Each end of a transformer's heavy winding, a flat litz of 14 x 2.3 mm that carries an estimated 67 A at 80 kHz, needs a rigid terminal that leads it into a circuit board. The datum is the coil's axis, 24 mm above the board: the litz starts on a tube of 25.4 mm outside diameter and is folded out flat against the terminal's face, down to 20 mm below the axis. The board is 1.6 mm thick and has two slots of 10 x 2.4 mm, centred 8 mm to either side of the axis, for the two terminals, which stand side by side in one plane at the same end of the coil. Over a year 80,000 are used.

The terminal is a short, wide conductor with solder joints at both ends, so I blank it from 2 mm copper and tin it. It is flat, and the same piece turned over serves the other side.

The body is 12 mm wide, from 2 to 14 mm beside the axis, which leaves 4 mm between the two tabs. Its top edge leans by 35° and passes the round tube at 0.2 mm. That gives the litz nearly 120 mm² to be soldered on; a square top would have to stop lower and leave about 87 mm².

Below, the tab narrows to a foot of 8 x 2 mm, which enters the 10 x 2.4 mm slot with play and stands 1.4 mm out of the far side for the solder. The average there is 67 A / 16 mm² = 4.2 A/mm². At 80 kHz the current crowds toward the surface, so the heating has to be measured. The corners are rounded to 1 mm.

CAD program (build123d, mm):

```python
"""Winding tab. Soldered to an end of the primary's litz, beside the bobbin's tube; its foot passes through the board."""

from math import cos, radians, sin
from build123d import *

COPPER_T = 2
BOARD_T = 1.6
BOBBIN_BORE = 22.4
BOBBIN_WALL = 1.5
BOBBIN_FOOT = 24
TAB_X, TAB_W, TAB_FOOT_W, TAB_SHOULDER, TAB_LEAN = 8, 12, 8, 3, 35  # the primary's two tabs


def outline(*points):
    """A closed polygon that faces +z, whichever way round its points run."""
    turn = sum(a[0] * b[1] - b[0] * a[1] for a, b in zip(points, points[1:] + points[:1]))
    with BuildSketch() as shape:
        Polygon(*(points if turn > 0 else points[::-1]), align=None)
    return shape.sketch


def tab_outline():
    inner, outer, lean = TAB_X - TAB_W / 2, TAB_X + TAB_W / 2, radians(TAB_LEAN)
    toe, clear = -BOBBIN_FOOT - BOARD_T - 1.4, BOBBIN_BORE / 2 + BOBBIN_WALL + 0.2
    top = [(x, (x * sin(lean) - clear) / cos(lean)) for x in (outer, inner)]
    foot = [(TAB_X + s * TAB_FOOT_W / 2, y) for s, y in ((-1, -BOBBIN_FOOT + 1), (-1, toe), (1, toe), (1, -BOBBIN_FOOT + 1))]
    with BuildSketch() as flat:
        add(outline(*top, (inner, TAB_SHOULDER - BOBBIN_FOOT), *foot, (outer, TAB_SHOULDER - BOBBIN_FOOT)))
        fillet(flat.vertices(), 1)
    return flat.sketch


with BuildPart() as part:
    with BuildSketch(Plane.XY.offset(-COPPER_T / 2)):
        add(tab_outline())
    extrude(amount=COPPER_T)

result = part.part
```
